This part holds a fan-cooled motor's stator and joins the gear housing to the rear shield. Take the front joint face as z = 0 and the lead side as +X.

The steel stator stack is 80.09 ±0.05 mm across and lies from z = -8.5 to 43.5. A notch 2.4 mm wide, down to radius 37.8, runs along its -X side from z = 3.5 rearward. It reacts 0.7 N m and gets hot.

The housing has an 83.5 mm bore, 11 deep. The shield joins at z = 36 with the same bore, 8 deep. Four M4 bolts pass through at radius 45.5, at 45°. Each neighbour has a 3.2 mm hole for a 3 mm dowel: housing (44, -12.3), shield (44, 12.3). The shroud, 99.6 mm inside, laps the last 1 mm. A terminal box needs 8-32 threads on +X at y = 6.3, z = 4.5 and y = -6.3, z = 29.5. Keep within 110 mm diameter. We need 8,000 a year.

Fins and a smooth pad for the box come in one shot as an A380 die casting, which also carries heat well. Both ends, the spigots and the bore are turned, and the holes drilled.

The 80 mm H7 bore is shrunk on to the stack. At the tightest, 0.14 mm, the ring sees at most 71,000 × 0.14/80 = 124 MPa; the alloy yields at 160. Only the edges of its holes see more, the bolts' as well as the stator pin's: a hole can triple the stress there, to 372 MPa if the metal stayed elastic. It yields locally instead and stretches by about 372²/(71,000 × 160) = 1.2 %; A380 breaks near 3 %. The pad is cored outside the ring, which therefore loads evenly.

Aluminium grows off the steel when hot, so friction alone is not trusted. A 2 mm hole through the -X fin, at z = 5.5, takes a spring pin into the notch; 0.7 N m is only 18 N there. A 2 mm lip at the front stops the stack.

The spigots are turned to 83.35 mm h7, at least 0.15 mm under their neighbours' bores, because the stack swells them. At the tightest fit they swell by up to 0.14 mm, which leaves 0.01 mm; turned only 0.13 mm under, they could stand 0.01 mm over those bores and jam. Fins stand every 15° and are 4.8 mm wide, widened to 9 mm round the bolts. The last 2 mm are turned to 99.2 mm for the shroud.

The model, in build123d:

```python
"""Motor frame."""

import functools
import math
from build123d import *

STOCK = 0.5  # left on cast faces for machining
LEAD_IN = 0.4  # chamfer at the mouth of a seat and on a spigot's end
CORE_DRAFT = 2
CAST_R = 1
DRILL_POINT = 140
COVER_T, HOUSING_L, FRAME_L = 10.5, 69.5, 36
Z_HOUSING = COVER_T
Z_FRAME = Z_HOUSING + HOUSING_L


def polar(radius, angle):
    return (radius * math.cos(math.radians(angle)), radius * math.sin(math.radians(angle)))


DOWEL_PRESSED = 7
DOWEL_TIGHT = 2.98
CASE_DRAFT = 1.3
FIN_PITCH, FIN_W, BOLT_FIN_W, FIN_DRAFT = 15, 4.8, 9, 0.9
FIN_ANGLES = range(2 * FIN_PITCH, 360 - FIN_PITCH, FIN_PITCH)
FIN_ROOT_D, FIN_EDGE_R, FIN_ROOT_R = 90, 1.3, 1
LEAD_PAD_W = 32.5
FRAME_D = 100.8
SPIGOT_D, FRONT_SPIGOT_L, REAR_SPIGOT_L = 83.5, 10.5, 7.5
STACK_STOP = 2  # a lip in the front spigot, this long, stops the stator
PAD_CORE_X, PAD_CORE_W, PAD_CORE_L, PAD_CORE_DEPTH = 45.5, 4.4, 5.5, 15
LAND_L = 2  # the frame's rear end is turned to the shroud's seat over this length
FRONT_CLOCK_AT, REAR_CLOCK_AT = (44, -12.3), (44, 12.3)  # a dowel in each face of the frame clocks housing and shield
SPIGOT_PLAY = 0.15  # the least, as turned; at the tightest fit the stack swells the spigots by 0.14, and 0.01 is left
BOLT_R = 45.5
BOLT_ANGLES = (45, 135, 225, 315)
BOLT_CLEAR = 4.5
BOLTS_AT = [polar(BOLT_R, a) for a in BOLT_ANGLES]
BOX_HOLES = [(6.3, 4.5), (-6.3, 29.5)]  # y and z of the terminal box's holes in the frame's pad
BOX_THREAD = dict(d=4.17, pitch=0.794, drill=3.4, depth=6.5, drilled=8)  # 8-32 UNC, blind
SHROUD_D = 102
SHROUD_T = 1.2
SHIELD_D = SHROUD_D - 2 * SHROUD_T - 0.4  # the shroud's seat, with room for the coat
SCREW_FIN_W = 7
LAM_T = 0.5
STATOR_D = 80
Z_STACK = Z_FRAME - FRONT_SPIGOT_L + STACK_STOP
STATOR_PIN_D = 2
STATOR_PIN_TIP_R = 38.3
STATOR_PIN_ANGLE = 180
TURNED_SHEETS, STATOR_PIN_PLAY = 24, 1  # the first sheets lie half a turn round, and close the notch this far ahead of the pin
Z_STATOR_PIN = Z_STACK + TURNED_SHEETS * LAM_T + STATOR_PIN_PLAY + STATOR_PIN_D / 2


def tan(degrees):
    return math.tan(math.radians(degrees))


def half_section(points):
    """A closed outline of (radius, z) points, to be revolved about Z."""
    with BuildSketch(Plane.XZ) as section:
        with BuildLine():
            Polyline(*points, close=True)
        make_face()
    return section.sketch


def hole(d, mouth, floor, lead=0.0, point=False):
    """The room of a hole along Z, with its lead-in and, if it is drilled blind, the drill's point."""
    way = math.copysign(1, floor - mouth)
    tip = floor + way * point * d / 2 / tan(DRILL_POINT / 2)
    rim = [(d / 2 + lead, mouth), (d / 2, mouth + way * lead)] if lead else [(d / 2, mouth)]
    with BuildPart() as room:
        revolve(half_section([(0, mouth), *rim, (d / 2, floor), (0, tip)]), Axis.Z)
    return room.part


def tapped_hole(thread, mouth, way):
    with BuildPart() as room:
        add(hole(thread["d"], mouth, mouth + way * thread["depth"]))
        add(hole(thread["drill"], mouth, mouth + way * thread["drilled"], point=True))
    return room.part


def cone(d, base, top, angle, root=0.0, tip=0.0):
    """A cast boss or core pin: d across at its base, narrowing toward its top, with a fillet at its root or a radius at its tip."""
    way, r, small = math.copysign(1, top - base), d / 2, d / 2 - abs(top - base) * tan(angle)
    foot = [(r + root, base), (r, base, 0.95 * root)] if root else [(r, base)]
    under = [(0, base - way * root), (r + root, base - way * root)] if root else [(0, base)]
    with BuildPart() as boss:
        revolve(Plane.XZ * round_corners([*under, *foot, (small, top, tip) if tip else (small, top), (0, top)]), Axis.Z)
    return boss.part


def drafted(outline, base, top, angle, tip=0.0):
    """The outline, at its size at z = base, narrowing toward z = top, where its edge may have a radius."""
    with BuildPart() as prism:
        extrude(outline.moved(Pos(0, 0, base)), amount=top - base, dir=(0, 0, 1))
        draft([f for f in prism.faces() if abs(f.normal_at().Z) < 0.5], Plane((0, 0, base), z_dir=(0, 0, top - base)), angle)
        if tip:
            fillet(prism.edges().group_by(Axis.Z)[-1 if top > base else 0], tip)
    return prism.part


def round_corners(points):
    """A closed outline of (x, y) or (x, y, corner radius) points."""
    with BuildSketch() as outline:
        with BuildLine():
            Polyline(*[p[:2] for p in points], close=True)
        make_face()
        for x, y, radius in (p for p in points if len(p) > 2):
            fillet(outline.vertices().sort_by_distance((x, y, 0))[0], radius)
    return outline.sketch


def at_radius(vertices, radius):
    return [v for v in vertices if abs(math.hypot(v.X, v.Y) - radius) < 0.01]


def finned_outline(crest_d, screw_fins=()):
    """The motor's section: fins at an even pitch, wide ones for the through bolts, and the smooth pad on the lead side."""
    with BuildSketch() as outline:
        Rectangle(crest_d, LEAD_PAD_W, align=(Align.MIN, Align.CENTER))
        for angle in FIN_ANGLES:
            width = BOLT_FIN_W if angle in BOLT_ANGLES else SCREW_FIN_W if angle in screw_fins else FIN_W
            Rectangle(crest_d, width, rotation=angle, align=(Align.MIN, Align.CENTER))
        Circle(FIN_ROOT_D / 2)
        Circle(crest_d / 2, mode=Mode.INTERSECT)
        fillet(at_radius(outline.vertices(), FIN_ROOT_D / 2), FIN_ROOT_R)
        fillet([v for v in at_radius(outline.vertices(), crest_d / 2) if abs(v.Y) > 0.01], FIN_EDGE_R)
    return outline.sketch


def radial(angle, z):
    """A place whose Z points outward from the motor's axis."""
    return Rot(0, 0, angle) * Pos(0, 0, z) * Rot(0, 90, 0)


@functools.cache
def motor_frame_casting():
    """An unbroken ring, which the shrink fit loads evenly; the pad is cored outside it."""
    front, back = -FRONT_SPIGOT_L - STOCK, FRAME_L + REAR_SPIGOT_L + STOCK
    with BuildPart() as frame:
        add(drafted(finned_outline(FRAME_D), -STOCK, FRAME_L + STOCK, FIN_DRAFT))
        # A spigot at each end, and one core from the rear, whose taper leaves the stator's stop
        add(cone(SPIGOT_D + 3 * STOCK, -STOCK, front, CORE_DRAFT))
        add(cone(SPIGOT_D + 3 * STOCK, FRAME_L + STOCK, back, CORE_DRAFT))
        add(cone(STATOR_D - STOCK, back, front, CASE_DRAFT), mode=Mode.SUBTRACT)
        # Two cores from each face pass beside the dowel and the box's thread
        for face, way in ((-STOCK, 1), (FRAME_L + STOCK, -1)):
            with BuildSketch(mode=Mode.PRIVATE) as core:
                SlotCenterPoint((PAD_CORE_X, -way * PAD_CORE_L / 2), (PAD_CORE_X, 0), PAD_CORE_W)
            add(drafted(core.sketch, face, face + way * PAD_CORE_DEPTH, CORE_DRAFT), mode=Mode.SUBTRACT)
            with Locations(polar(PAD_CORE_X, way * FIN_PITCH)):
                add(cone(PAD_CORE_W, face, face + way * PAD_CORE_DEPTH, CORE_DRAFT, tip=CAST_R), mode=Mode.SUBTRACT)
    return frame.part


spigot, seat, front, back = (SPIGOT_D - SPIGOT_PLAY) / 2, SHIELD_D / 2, -FRONT_SPIGOT_L, FRAME_L + REAR_SPIGOT_L
with BuildPart() as frame:
    add(motor_frame_casting())
    # Turned: spigots, joint faces, the land under the shroud's rim, and the stator's bore down to its stop
    revolve(half_section([
        (0, front), (spigot - LEAD_IN, front), (spigot, front + LEAD_IN), (spigot, 0), (FRAME_D, 0),
        (FRAME_D, FRAME_L - LAND_L), (seat, FRAME_L - LAND_L), (seat, FRAME_L - LEAD_IN), (seat - LEAD_IN, FRAME_L),
        (spigot, FRAME_L), (spigot, back - LEAD_IN), (spigot - LEAD_IN, back), (0, back)]), Axis.Z, mode=Mode.INTERSECT)
    add(hole(STATOR_D, back, front + STACK_STOP, LEAD_IN), mode=Mode.SUBTRACT)
    with Locations(*BOLTS_AT):
        add(hole(BOLT_CLEAR, 0, FRAME_L), mode=Mode.SUBTRACT)
    with Locations(FRONT_CLOCK_AT):
        add(hole(DOWEL_TIGHT, 0, DOWEL_PRESSED, LEAD_IN, point=True), mode=Mode.SUBTRACT)
    with Locations(REAR_CLOCK_AT):
        add(hole(DOWEL_TIGHT, FRAME_L, FRAME_L - DOWEL_PRESSED, LEAD_IN, point=True), mode=Mode.SUBTRACT)
    with Locations(*[Pos(0, y, 0) * radial(0, z) for y, z in BOX_HOLES]):
        add(tapped_hole(BOX_THREAD, FRAME_D / 2, -1), mode=Mode.SUBTRACT)
    # Hole for the stator pin
    with Locations(radial(STATOR_PIN_ANGLE, Z_STATOR_PIN - Z_FRAME)):
        add(hole(STATOR_PIN_D, FRAME_D / 2, STATOR_PIN_TIP_R), mode=Mode.SUBTRACT)

result = frame.part
```
